Needed: the moving side plate of a hand-set camera tilt on a drone, 1,000 a year. The datum is the tilt pivot; x points ahead, y up, with the camera level.
- It turns on an M3 screw at the pivot, against a fixed plate.
- The fixed plate has three M3 threads on a 19 mm radius, at 25 degrees behind, 0 and 25 degrees ahead of straight down. One screw through this part into any of them locks the tilt.
- Settings wanted: every 5 degrees, from 30 down to 50 up.
- It carries the camera's tray on two square bars, with M3 threads in their ends at (-17, 5) and (52, 5). The tray's underside is at y 9, and nothing may stand above that.
- The camera weighs 1.5 kg; a hard landing puts 1.5 N m about the pivot on this side.
- Outdoor use. The workshop routs flat sheet, but not carbon.

Holes every 5 degrees on a 19 mm radius would run into each other. At 15 degrees they are 5 mm apart and leave 1.8 mm of material between 3.2 mm holes. Since the fixed threads are 25 degrees apart, one of them meets a hole at every 5 degree step. Nine holes, from 75 degrees behind straight down to 45 ahead, cover the whole range.

The load is small. In a hard landing the locking screw presses with 1.5 N m / 19 mm, about 80 N, or 9 MPa on the edge of a hole in 3 mm sheet. Routed phenolic laminate carries that and is cheap.

The shape follows the holes: a disc of 23.5 mm radius, which leaves 2.9 mm outside them, cut flat at y 9 to lie level with the tray's underside. A tapering arm runs ahead to 57.5 mm and picks up the front bar. The rear bar's screw fits within the disc.

The part in FreeCAD (millimetres):

```python
"""Tilt fan. The side plate that turns with the tray, with its fan of index holes and an arm to the front bar."""

from math import cos, radians, sin

import FreeCAD as App
import Part
from FreeCAD import Vector

M3_CLEAR = 3.2
WINDOW_R = 2.5
TILT_T = 3
INDEX_R = 19
INDEX_HOLES = range(-75, 46, 15)
FAN_R = 23.5
BAR = 7.938
BAR_END = 5.5
TRAY_BAR_YS = (-17, 52)
TRAY_H = 9


def polar(r, angle, centre=(0, 0)):
    return centre[0] + r * cos(radians(angle)), centre[1] + r * sin(radians(angle))


FAN_HOLES = [polar(INDEX_R, a - 90) for a in INDEX_HOLES]
FAN_SCREWS = [(y, TRAY_H - BAR / 2) for y in TRAY_BAR_YS]

tip = TRAY_BAR_YS[1] + BAR_END
fan = Part.makeCylinder(FAN_R, TILT_T)
fan = fan.cut(Part.makeBox(2 * FAN_R, FAN_R, TILT_T, Vector(-FAN_R, TRAY_H, 0)))
outline = [(0, TRAY_H), (0, -INDEX_R), (tip, 0), (tip, TRAY_H), (0, TRAY_H)]
arm = Part.Face(Part.makePolygon([Vector(x, y, 0) for x, y in outline])).extrude(Vector(0, 0, TILT_T))
fan = fan.fuse(arm).removeSplitter()

# The upright edges are the corners of the outline
corners = [e for e in fan.Edges if e.BoundBox.ZLength > TILT_T / 2]
fan = fan.makeFillet(WINDOW_R, corners)

holes = [Part.makeCylinder(M3_CLEAR / 2, TILT_T + 2, Vector(x, y, -1))
         for x, y in FAN_HOLES + FAN_SCREWS + [(0, 0)]]
fan = fan.cut(holes)

result = fan
Part.show(result)
```
